Design the structure of a 37 g indoor quadcopter that will hit walls; 20,000 a year. Datum: floor at z 0, origin midway between the rotors, nose at -y, sizes in mm.

- Motors: four upright cans, 7.0 across, 16 long, at x and y ±22.9. Their end caps rest at z 2.3, where the leads come out.
- Blades: 30.7 across, z 19 to 23.1. Ring them closely.
- Main board: on four grommets, 4.8 across and 4.9 high, at (0, ±18.03) and (±18.03, 0), standing at z 18.7. Each has a socket below, 3.35 narrowing to 3.05. A steel spacer's 2.9 flange lands at z 19.7, clamped by a 1.4 thread-forming screw that reaches z 16.9. Each takes up to 9 N down. The board lies at z 20.5 to 21.5, is 7.8 wide at the front and rear grommets, and has a pointed tail, to be guarded, that ends at y 27.5.
- Battery: 11 wide, 6.2 high, y -27.1 to 29.9, underside at z 9, slid in by hand from the rear, no latch.
- Sensor board: 12 wide, 0.8 thick, against z 8 from below, hung by an elastic band on two 4.6 wide ears at y 0.8.

Crashes and weight settle the material: polypropylene is light and springs back. Injection moulding makes everything one piece, so there are no joints to crack.

The ducts have a 31.7 mm bore, about 0.5 mm clear of the blade tips, and a bell mouth 35.7 mm across. Their walls start at 0.75 mm and carry draft. Four 1.1 mm struts hold each motor sleeve. The sleeve's foot is 4 mm wide, and two windows beside it let the leads out. The bore is 6.9 mm at the foot, and four ribs near the top grip the can by the same 0.1 mm; between them the bore can have draft.

Thin bridges join the ducts and carry conical bosses, which lead the grommets on. Their 1.1 mm pilots take the screws. The two over the battery are closed, to shield it.

The cradle narrows to 10.8 mm at the top, so its legs spring on the battery. Ramps press it down by 0.1 mm, and the way flares at the rear legs' feet, by up to 0.2 mm a side. Four lugs below locate the sensor board's ears.

The part in FreeCAD (millimetres):

```python
"""Frame."""

import math
import FreeCAD as App
import Part
from FreeCAD import Vector

DRAFT = 0.75  # degrees
LEAN = math.tan(math.radians(DRAFT))
SHUT_OFF = 3  # degrees: an edge along which the mould's halves shut on each other leans this much
SHUT_LEAN = math.tan(math.radians(SHUT_OFF))
LUG_R = 0.4
ARM = 22.9  # each axis lies this far from both centre planes: 64.8 across the diagonal
ROTORS = {  # side in x, side in y, hand (1 is anticlockwise from above), blade angle
    "front left": (1, -1, -1, -22), "front right": (-1, -1, 1, 10),
    "rear right": (-1, 1, -1, 3), "rear left": (1, 1, 1, -1)}
CORNERS = [(sx, sy) for sx, sy, _, _ in ROTORS.values()]
WALL = 0.75  # the ducts' wall at its foot; the motor sleeves' walls go down to 0.6
DUCT_R, LIP_R = 15.85, 17.85
DUCT_DRAFT = 1  # degrees, on the ducts' outside
DUCT_Z, FLARE_Z, LIP_Z, DUCT_TOP = 15.8, 20.5, 23.7, 24
STRUT_W, STRUT_TOP, STRUT_ROOT_Z, STRUT_CURVE_R, STRUT_FILLET = 1.1, 17.2, 13.1, 14.5, 0.7
LEDGE_R = 15.7
SLEEVE_R, SLEEVE_TOP = 4.3, 18.2
SLEEVE_FIT, RIB_W, RIB_ANGLE = 0.1, 0.5, 32  # the legs grip the can at the foot, and four ribs with undrafted faces above the windows
WINDOW_TOP, FOOT_W, FOOT_H, FOOT_R, FOOT_CHAMFER_Z = 12.7, 4, 2.3, 2, 0.6
LEG_W = FOOT_W + 2 * (WINDOW_TOP - FOOT_CHAMFER_Z) * SHUT_LEAN  # at the windows' top
FOOT_POCKET = (2.4, 5.4, 1.3)
MOUNT = 25.5 / math.sqrt(2)  # the 25.5 mm whoop square, turned 45 degrees
MOUNTS = [(0, -MOUNT), (MOUNT, 0), (0, MOUNT), (-MOUNT, 0)]
BRIDGE_T, BRIDGE_Z, BRIDGE_HALF = 0.75, 16.6, 7.6
SADDLE_HALF, SADDLE_TOP_HALF, SADDLE_R = 4.8, 5.4, 1.2
SEAT_Z, SEAT_T, SEAT_R, SEAT_POINT = 18.7, 0.8, 1.9, 3.5
CUP_R, CUP_TOP = 3.3, 20.1
BOSS_D, BOSS_END_D, BOSS_Z = 3.2, 2.6, 16.2
BOSS_TOP_D, BOSS_TOP, PILOT_D = 2.9, 19.7, 1.1  # a cone, which leads the grommet on
BLIND_BOSS_Z, PILOT_FLOOR = 15.8, 0.6  # the two bosses over the cell are closed
GUARD_TIP, GUARD_RUN, GUARD_LEN = 28.9, 5.5, 9.6
CRADLE_HALF, CRADLE_T, BAR_W = 5.4, 1.2, 0.9  # the legs spring against the cell's sides
ENTRY_FLARE, ENTRY_L = 0.3, 2.5  # the way widens at the rear
PAD_W, PAD_LAND, PAD_GRIP = 6, 0.3, 0.1  # a ramp under each cross tie presses the cell on the floor
LUG_L, LUG_PLAY, LUG_TAPER = 2, 0.05, 8  # four lugs locate the flow board by its ears
FLOOR_Z, FLOOR_TOP, FLOOR_Y = 8, 9, (-9.4, 9.9)
RAIL_Z, RAIL_HALF, TIE_Y = 15.2, 7.5, 6.2
CRADLE_LEGS = [((-7.5, -5.1), (-8.5, -6.5)), ((3.8, 6.2), (6.8, 9))]  # y of both edges at the rail and at the floor
CAN_D = 7
GROMMET_H = 4.9
SCREW_D = 1.4
FLOW_T = 0.8
FLOW_HALF = 6
EAR_Y = 0.8
EAR_NECK = 4.6
CELL = (11, 50, 6.2)

ORIGIN = Vector(0, 0, 0)
X, Y, Z = Vector(1, 0, 0), Vector(0, 1, 0), Vector(0, 0, 1)


def on_xy(points, z=0):
    return [Vector(x, y, z) for x, y in points]


def on_xz(points, y=0):
    return [Vector(x, y, z) for x, z in points]


def on_yz(points, x=0):
    return [Vector(x, y, z) for y, z in points]


def outline(points, radii=None):
    """A closed wire through the points; radii rounds some of its corners, by their index."""
    radii = radii or {}
    corners = []
    for i, point in enumerate(points):
        if i not in radii:
            corners.append([point])
            continue
        back = (points[i - 1] - point).normalize()
        ahead = (points[(i + 1) % len(points)] - point).normalize()
        half = back.getAngle(ahead) / 2
        reach = radii[i] / math.tan(half)
        middle = point + (back + ahead).normalize() * (radii[i] / math.sin(half) - radii[i])
        corners.append([point + back * reach, middle, point + ahead * reach])
    edges = []
    for i, corner in enumerate(corners):
        if len(corner) == 3:
            edges.append(Part.Arc(*corner).toShape())
        edges.append(Part.LineSegment(corner[-1], corners[(i + 1) % len(corners)][0]).toShape())
    return Part.Wire(edges)


def tangent_arc(start, end, tangent):
    """An arc in the XZ plane that leaves its start along the tangent."""
    start, end, tangent = on_xz([start, end, tangent])
    tangent.normalize()
    chord = end - start
    inward = chord - tangent * chord.dot(tangent)
    radius = chord.dot(chord) / (2 * inward.Length)
    center = start + inward.normalize() * radius
    middle = center + (start + end - center * 2).normalize() * radius
    return Part.Arc(start, middle, end).toShape()


def both_ways(wire, way):
    """The wire's face, extruded by the vector to both sides."""
    return Part.Face(wire.translated(way * -1)).extrude(way * 2)


def turned(wire):
    """The wire's face, revolved about the z axis."""
    return Part.Face(wire).revolve(ORIGIN, Z, 360)


def location(x, y, angle):
    return App.Placement(Vector(x, y, 0), App.Rotation(Z, angle))


def placed(shape, place):
    return shape.transformed(place.toMatrix())


def rotor_places():
    """The four rotor axes on the floor, each with its x pointing outward along the diagonal."""
    return [location(sx * ARM, sy * ARM, math.degrees(math.atan2(sy, sx))) for sx, sy in CORNERS]


def duct_section(inside):
    """Half section of a duct with its bell mouth; with inside=False, all that its outer wall encloses."""
    rise = (FLARE_Z - DUCT_Z) * LEAN
    outer_lean = math.tan(math.radians(DUCT_DRAFT))
    foot, knee, lip = (DUCT_R + WALL, DUCT_Z), (DUCT_R + WALL + (FLARE_Z - DUCT_Z) * outer_lean, FLARE_Z), (LIP_R, LIP_Z)
    mouth = (LIP_R - 1.2 * WALL, LIP_Z)
    if inside:
        knee = (DUCT_R + rise, FLARE_Z)
        edges = Part.makePolygon(on_xz([mouth, (0, LIP_Z), (0, DUCT_Z), (DUCT_R, DUCT_Z), knee])).Edges
        edges.append(tangent_arc(knee, mouth, (LEAN, 1)))
    else:
        edges = Part.makePolygon(on_xz([mouth, (0, LIP_Z), (0, DUCT_Z), foot, knee])).Edges
        edges.append(tangent_arc(knee, lip, (outer_lean, 1)))
        edges.append(Part.Arc(*on_xz([lip, ((lip[0] + mouth[0]) / 2, DUCT_TOP), mouth])).toShape())
    return Part.Wire(edges)


def motor_seat():
    """The room that the motor takes out of a sleeve: a drafted bore that grips the can at the bottom, four ribs that grip it at the top, and a pocket in the foot."""
    grip = (CAN_D - SLEEVE_FIT) / 2
    high = grip + (SLEEVE_TOP - FOOT_H) * LEAN
    seat = Part.makeCone(grip, high, SLEEVE_TOP - FOOT_H, Vector(0, 0, FOOT_H))
    rib = both_ways(outline(on_xz([
        (grip, WINDOW_TOP), (SLEEVE_R, WINDOW_TOP), (SLEEVE_R, SLEEVE_TOP), (high, SLEEVE_TOP), (grip, SLEEVE_TOP - 1)])), Y * RIB_W)
    # its flanks have draft
    half, flare = RIB_W / 2, (SLEEVE_TOP - WINDOW_TOP) / 2 * LEAN
    flanks = outline(on_yz([
        (-half - flare, WINDOW_TOP), (half + flare, WINDOW_TOP), (half - flare, SLEEVE_TOP), (flare - half, SLEEVE_TOP)]))
    rib = rib.common(Part.Face(flanks).extrude(X * SLEEVE_R))
    seat = seat.cut([rib.rotated(ORIGIN, Z, side + angle) for side in (0, 180) for angle in (-RIB_ANGLE, RIB_ANGLE)])
    length, width, depth = FOOT_POCKET
    wires = []
    for z, inset in ((FOOT_H, 0), (FOOT_H - depth, depth * math.tan(math.radians(3)))):
        x, y = length / 2 - inset, width / 2 - inset
        wires.append(outline(on_xy([(-x, -y), (x, -y), (x, y), (-x, y)], z), {i: 0.6 - inset for i in range(4)}))
    return seat.fuse(Part.makeLoft(wires, True, True)).removeSplitter()


def sleeve_windows():
    """The two windows of a sleeve; their edges lean, so that the legs widen upward."""
    window = both_ways(outline(on_xz([
        (FOOT_W / 2 - 0.5, -0.1), (CAN_D, -0.1), (CAN_D, WINDOW_TOP), (LEG_W / 2, WINDOW_TOP), (FOOT_W / 2, FOOT_CHAMFER_Z)])), Y * CAN_D)
    return [window, window.mirror(ORIGIN, X)]


def strut_opening(z, grow):
    """Outline of the opening between two struts, widened all round by grow."""
    half, rim, fillet = STRUT_W / 2 - grow, LEDGE_R + grow, STRUT_FILLET + grow
    near = half + fillet
    far = math.sqrt((rim - fillet) ** 2 - near ** 2)
    angle = math.atan2(near, far)
    bend = (angle - math.pi / 2) / 2
    start, end = (far, half), (rim * math.cos(angle), rim * math.sin(angle))
    middle = (far + fillet * math.cos(bend), near + fillet * math.sin(bend))
    corner, a, b, c, d, e, f, g = on_xy([
        (half, half), start, middle, end, (rim * math.sqrt(0.5), rim * math.sqrt(0.5)), end[::-1], middle[::-1], start[::-1]], z)
    return Part.Wire([
        Part.LineSegment(corner, a).toShape(), Part.Arc(a, b, c).toShape(), Part.Arc(c, d, e).toShape(),
        Part.Arc(e, f, g).toShape(), Part.LineSegment(g, corner).toShape()])


def motor_mount():
    """Four struts and the sleeve that they carry; two windows leave two legs, which close as a foot."""
    root, rim = SLEEVE_R - 0.3, DUCT_R + WALL / 2
    edges = Part.makePolygon(on_xz([
        (root, STRUT_ROOT_Z), (root, SLEEVE_TOP - 0.3), (STRUT_CURVE_R, STRUT_TOP), (rim, STRUT_TOP), (rim, DUCT_Z), (STRUT_CURVE_R, DUCT_Z)])).Edges
    edges.append(tangent_arc((STRUT_CURVE_R, DUCT_Z), (root, STRUT_ROOT_Z), (-1, 0)))
    spider = turned(Part.Wire(edges))
    for way in (1, -1):
        opening = Part.makeLoft([
            strut_opening(DUCT_Z, 0), strut_opening(DUCT_Z + way * 3, 3 * math.tan(math.radians(1)))], True, True)
        spider = spider.cut([opening.rotated(ORIGIN, Z, angle) for angle in (0, 90, 180, 270)])
    side = outline(on_xz([
        (0, 0), (SLEEVE_R - DUCT_Z * LEAN, 0), (SLEEVE_R, DUCT_Z), (SLEEVE_R - (SLEEVE_TOP - DUCT_Z) * LEAN, SLEEVE_TOP), (0, SLEEVE_TOP)]), {1: FOOT_R})
    sleeve = turned(side).cut(sleeve_windows())
    sleeve = sleeve.fuse(spider).removeSplitter()
    return sleeve.cut(motor_seat())


def saddle(floor, half=SADDLE_HALF, top_half=SADDLE_TOP_HALF):
    """The rounded notch in a bridge, in which the main board lies."""
    return outline(on_xz([(-half, floor), (half, floor), (top_half, LIP_Z), (-top_half, LIP_Z)]), {0: SADDLE_R, 1: SADDLE_R})


def web_section():
    """Section of a bridge or guard: it thickens upward, for draft."""
    top = BRIDGE_T / 2 + (LIP_Z - BRIDGE_Z) * LEAN
    return outline(on_yz([(-BRIDGE_T / 2, BRIDGE_Z), (BRIDGE_T / 2, BRIDGE_Z), (top, LIP_Z), (-top, LIP_Z)]))


def bridge(cupped):
    """The web between two ducts, along x, with its grommet seat and screw boss; at the sides a cup guards the grommet from +y."""
    web = both_ways(web_section(), X * BRIDGE_HALF)
    web = web.cut(both_ways(saddle(CUP_TOP if cupped else SEAT_Z), Y))
    seat_end = SEAT_Z - SEAT_T
    if cupped:
        web = web.fuse(Part.makeCylinder(CUP_R, CUP_TOP - seat_end, Vector(0, 0, seat_end), Z, 180)).removeSplitter()
        web = web.cut(Part.makeCone(CUP_R - WALL - 0.1, CUP_R - WALL + 0.1, GROMMET_H, Vector(0, 0, SEAT_Z)))
        seat = Part.makeCylinder(SEAT_R, SEAT_T, Vector(0, 0, seat_end))
    else:
        seat = Part.Face(outline(on_xy([
            (-SEAT_POINT, -0.2), (0, -SEAT_R - 0.3), (SEAT_POINT, -0.2), (SEAT_POINT, 0.2), (0, SEAT_R + 0.3), (-SEAT_POINT, 0.2)], seat_end),
            {1: SEAT_R, 4: SEAT_R})).extrude(Z * SEAT_T)
    end, floor = (BOSS_Z, BOSS_Z) if cupped else (BLIND_BOSS_Z, BLIND_BOSS_Z + PILOT_FLOOR)
    web = web.fuse(seat).removeSplitter()
    web = web.fuse(Part.makeCone(BOSS_END_D / 2, BOSS_D / 2, seat_end - end, Vector(0, 0, end)))
    web = web.fuse(Part.makeCone(BOSS_D / 2, BOSS_TOP_D / 2, BOSS_TOP - SEAT_Z, Vector(0, 0, SEAT_Z))).removeSplitter()
    web = web.cut(Part.makeCone(PILOT_D / 2 - (BOSS_TOP - floor) * LEAN, PILOT_D / 2, BOSS_TOP - floor, Vector(0, 0, floor)))
    return web.cut(Part.makeCone(PILOT_D / 2 - 0.1, SCREW_D / 2, 0.3, Vector(0, 0, BOSS_TOP - 0.3)))


def bridge_places():
    """Each bridge with its +y pointing outward, and whether it has a cup."""
    return [(location(x, y, math.degrees(math.atan2(y, x)) - 90), y == 0) for x, y in MOUNTS]


def guard_places():
    """The two bars of the V behind the tail, each with its x running from the tip to a duct."""
    return [location(0, GUARD_TIP, angle) for angle in (-45, -135)]


def guard_saddle():
    return saddle(SEAT_Z, GUARD_RUN + 0.7, GUARD_RUN + 1.1)


def tail_guard():
    bar = Part.Face(web_section().translated(X * (-BRIDGE_T / 2))).extrude(X * GUARD_LEN)
    bar = bar.cut(both_ways(guard_saddle(), Y))
    left, right = [placed(bar, place) for place in guard_places()]
    return left.fuse(right).removeSplitter()


def cradle_room():
    """The cell's way through the cradle: it widens downward, for draft, and at the rear, to lead the cell in."""
    wires = []
    for y, flare in ((-ARM, 0), (FLOOR_Y[1] - ENTRY_L, 0), (FLOOR_Y[1], ENTRY_FLARE), (ARM, ENTRY_FLARE)):
        high = CRADLE_HALF + flare
        low = high + (DUCT_Z - FLOOR_Z) * LEAN
        wires.append(outline(on_xz([(-low, FLOOR_Z), (low, FLOOR_Z), (high, DUCT_Z), (-high, DUCT_Z)], y)))
    return Part.makeLoft(wires, True, True)


def arm_section():
    """Section of a cradle's arm, and of the rib in which it rises: that widens toward the duct's lip."""
    half, flare = STRUT_W / 2, (LIP_Z - STRUT_TOP) * SHUT_LEAN
    return outline(on_yz([
        (-half, DUCT_Z), (half, DUCT_Z), (half, STRUT_TOP), (half + flare, LIP_Z), (-half - flare, LIP_Z), (-half, STRUT_TOP)]))


def lug(sx, sy):
    """A lug under the cradle's floor, rounded at the corner in which the flow board's ear meets its side."""
    wires = []
    for z, inset in ((FLOOR_Z, 0), (FLOOR_Z - FLOW_T, FLOW_T * math.tan(math.radians(LUG_TAPER)))):
        x1, x2 = FLOW_HALF + LUG_PLAY + inset, CRADLE_HALF + CRADLE_T - inset
        y1, y2 = EAR_NECK / 2 + LUG_PLAY + inset, EAR_NECK / 2 + LUG_PLAY + LUG_L - inset
        points = [(sx * x, EAR_Y + sy * y) for x, y in ((x1, y1), (x2, y1), (x2, y2), (x1, y2))]
        wires.append(outline(on_xy(points, z), {0: LUG_R - inset}))
    return Part.makeLoft(wires, True, True)


def cradle():
    """An open floor on four slanted legs, hung from two rails, which four arms tie to the ducts."""
    outer = CRADLE_HALF + CRADLE_T
    floor = Part.makeBox(2 * outer, FLOOR_Y[1] - FLOOR_Y[0], FLOOR_TOP - FLOOR_Z, Vector(-outer, FLOOR_Y[0], FLOOR_Z))
    parts = [Part.makeBox(2 * outer, 2 * RAIL_HALF, STRUT_TOP - RAIL_Z, Vector(-outer, -RAIL_HALF, RAIL_Z))]
    for top, bottom in CRADLE_LEGS:
        parts.append(both_ways(outline(on_yz([
            (bottom[0], FLOOR_TOP), (bottom[1], FLOOR_TOP), (top[1], RAIL_Z), (top[0], RAIL_Z)])), X * outer))
    cage = floor.multiFuse(parts).removeSplitter()
    cage = cage.cut(cradle_room())
    cage = cage.cut(Part.makeBox(2 * CRADLE_HALF, 2 * ARM, 2, Vector(-CRADLE_HALF, -ARM, DUCT_Z)))
    parts = []
    front, low = -STRUT_W / 2, FLOOR_TOP + CELL[2] - PAD_GRIP
    for y in (TIE_Y, -TIE_Y):  # cross ties over the cell
        parts.append(Part.makeBox(2 * outer, STRUT_W, STRUT_TOP - DUCT_Z, Vector(-outer, y - STRUT_W / 2, DUCT_Z)))
        parts.append(both_ways(outline(on_yz([
            (y + front, DUCT_Z), (y + front + 0.1, low), (y + front + 0.1 + PAD_LAND, low), (y - front, DUCT_Z)])), X * (PAD_W / 2)))
    for y in (FLOOR_Y[0], FLOOR_Y[1] - BAR_W):
        parts.append(Part.makeBox(2 * outer, BAR_W, FLOOR_TOP - FLOOR_Z, Vector(-outer, y, FLOOR_Z)))
    parts += [lug(sx, sy) for sx, sy in CORNERS]
    reach = (ARM - TIE_Y) * math.sqrt(2)
    # it rises as a rib under the duct's lip
    arm = both_ways(outline(on_xz([
        (-reach, DUCT_Z), (-DUCT_R, DUCT_Z), (-DUCT_R, LIP_Z), (-LIP_R - 0.03, LIP_Z), (-LIP_R - 0.12, STRUT_TOP), (-reach, STRUT_TOP)])), Y * STRUT_W)
    arm = arm.common(Part.Face(arm_section()).extrude(X * -reach))
    parts += [placed(arm, place) for place in rotor_places()]
    return cage.multiFuse(parts).removeSplitter()


shell = turned(duct_section(False))
bore = turned(duct_section(True))
mount, webs = motor_mount(), {cupped: bridge(cupped) for cupped in (False, True)}
guard, cage = tail_guard(), cradle()
parts = [placed(shell, place) for place in rotor_places()]
parts += [placed(webs[cupped], place) for place, cupped in bridge_places()]
parts.append(guard)
frame = cage.multiFuse(parts).removeSplitter()
frame = frame.cut([placed(bore, place) for place in rotor_places()])
frame = frame.multiFuse([placed(mount, place) for place in rotor_places()]).removeSplitter()

result = frame
Part.show(result)
```
